- Job: hold the supply jack and power switch at the back of a bench machine, sunk so that neither they nor the plug's root get knocked.
- Datum: centre of the window in the rear panel. The window is 87 × 46 mm, in 1.52 mm sheet.
- The panel has M3 clearance holes at ±56 mm on the window's centre line; screws come from outside.
- Jack: 8 mm threaded body, 10 mm flange standing 2 mm proud, 13 mm nut behind.
- Rocker switch: snaps into a cutout for its 19 × 12.7 mm body; bezel 21 × 15 mm, rocker 5.1 mm proud.
- Mounting face at least 18 mm below the panel's outer face.
- Load: plugging and switching by hand.
- Dry indoor air; 600 a year.

A recess in sheet needs only a hat section: four bends in 1.52 mm steel, laser-cut and powder coated. Its floor lies 21 mm below the panel's outer face, so the 5.1 mm rocker stays about 16 mm inside.

The pocket is 87 mm wide inside, flush with the window's sides. It is 50 mm high against the window's 46 mm, so its cut edges hide behind the panel. Top and bottom stay open, which saves two flanges and their corners.

The ears lie flat behind the panel. Each has a 4.2 mm hole for an M3 press nut, so the screws go in from outside with nobody holding a nut.

The jack's 8.2 mm hole is 20 mm to one side of the centre. The switch's 19.2 × 12.9 mm cutout is 14 mm to the other. Between flange and bezel that leaves 18.5 mm, room for the plug's body and a finger.

CAD program (CadQuery, mm):

```python
"""Inlet plate. Sinks jack and power switch into the rear panel."""

import cadquery as cq

SIDES = (-1, 1)
CLINCH_HOLE = {3: 4.2, 4: 5.4}
SHEET = 1.52
BEND_R = 1.6
INLET_W = 90
INLET_H = 50
INLET_DEPTH = 21
INLET_SCREW_X = 56
JACK_X, SWITCH_X = -20, 14

# Half of the section, from the middle of the floor out to the flange and back
half = [
    (INLET_W / 2, -INLET_DEPTH),
    (INLET_W / 2, -SHEET),
    (INLET_SCREW_X + 7, -SHEET),
    (INLET_SCREW_X + 7, 0),
    (INLET_W / 2 - SHEET, 0),
    (INLET_W / 2 - SHEET, SHEET - INLET_DEPTH),
]

plate = (
    cq.Workplane("XY")
    .polyline(half + [(-x, y) for x, y in half[::-1]])
    .close()
    .extrude(INLET_H / 2, both=True)
)

# Bends: the outsides, then the insides
plate = (
    plate.edges("|Z and (>Y or <Y)")
    .filter(lambda e: abs(e.Center().x) < INLET_W / 2 + 1)
    .fillet(BEND_R + SHEET)
)
plate = (
    plate.edges("|Z")
    .filter(
        lambda e: min(
            (e.Center() - cq.Vector(s * x, y, 0)).Length
            for s in SIDES
            for x, y in (half[1], half[5])
        )
        < 0.01
    )
    .fillet(BEND_R)
)

# Screw holes in the flanges
plate = (
    plate.copyWorkplane(cq.Workplane("XZ"))
    .pushPoints([(s * INLET_SCREW_X, 0) for s in SIDES])
    .circle(CLINCH_HOLE[3] / 2)
    .cutBlind(SHEET)
)

# Jack and switch openings in the floor
floor = cq.Workplane("XZ", origin=(0, SHEET - INLET_DEPTH, 0))
plate = (
    plate.copyWorkplane(floor)
    .pushPoints([(JACK_X, 0)])
    .circle(8.2 / 2)
    .cutBlind(SHEET)
)
plate = (
    plate.copyWorkplane(floor)
    .pushPoints([(SWITCH_X, 0)])
    .rect(2 * 9.6, 12.9)
    .cutBlind(SHEET)
)

result = plate
```
